- Keeps the swivelling arm of a kick start lever on its post.
- All positions are measured along the post from the shoulder that the arm bears on.
- The post is 11.94 mm in diameter and ends at 25.25 mm. A 4 mm hole crosses it at 20.25 mm.
- The arm fills the first 15 mm and needs 0.1 to 0.4 mm of end play. It turns a quarter turn against this part.
- Beside the post, the arm's flank passes 10 mm from the post's axis.
- The rider's 700 N acts square to the post, so only the arm's weight and knocks push along it.
- It is in plain sight among bright parts, in mud and wash water.
- Yearly need: 30,000.

With only weight and knocks to hold, a plain ring of free-cutting steel 11SMnPb30 is enough. It is turned from bar, cross-drilled in a jig and chromed to match its bright neighbours.

The ring is 10 mm long. With its cross hole in the middle, it ends flush with the post and leaves 0.25 mm of end play. There is 3 mm of metal on each side of the 4 mm hole.

The outside is 19 mm, which passes the arm's flank with 0.5 mm to spare. A standard 18 mm spring pin then sits 0.5 mm below the surface at each end, where it can't catch a boot. I prefer the pin to a nut, which could shake loose.

The bore is 12 mm, an easy slide over the post. A small countersink leads the pin in, and 0.5 mm chamfers break the ring's outer edges.

The model, in CadQuery:

```python
"""Collar. The origin is the ring's middle, 20.25 mm from the shoulder; Z runs along the post, away from the shoulder."""

import cadquery as cq

PIVOT_D = 12
EDGE_BREAK = 0.5
COLLAR_D, COLLAR_L = 19, 10
PIN_D, PIN_SINK_D = 4, 5

collar = (
    cq.Workplane("XY")
    .cylinder(COLLAR_L, COLLAR_D / 2)
    .edges("%CIRCLE")
    .chamfer(EDGE_BREAK)
    .faces(">Z")
    .workplane()
    .hole(PIVOT_D)
    .copyWorkplane(cq.Workplane("YZ", origin=(COLLAR_D / 2, 0, 0)))
    .pushPoints([(0, 0)])
    .cskHole(PIN_D, PIN_SINK_D, 90, depth=COLLAR_D)
)

result = collar
```
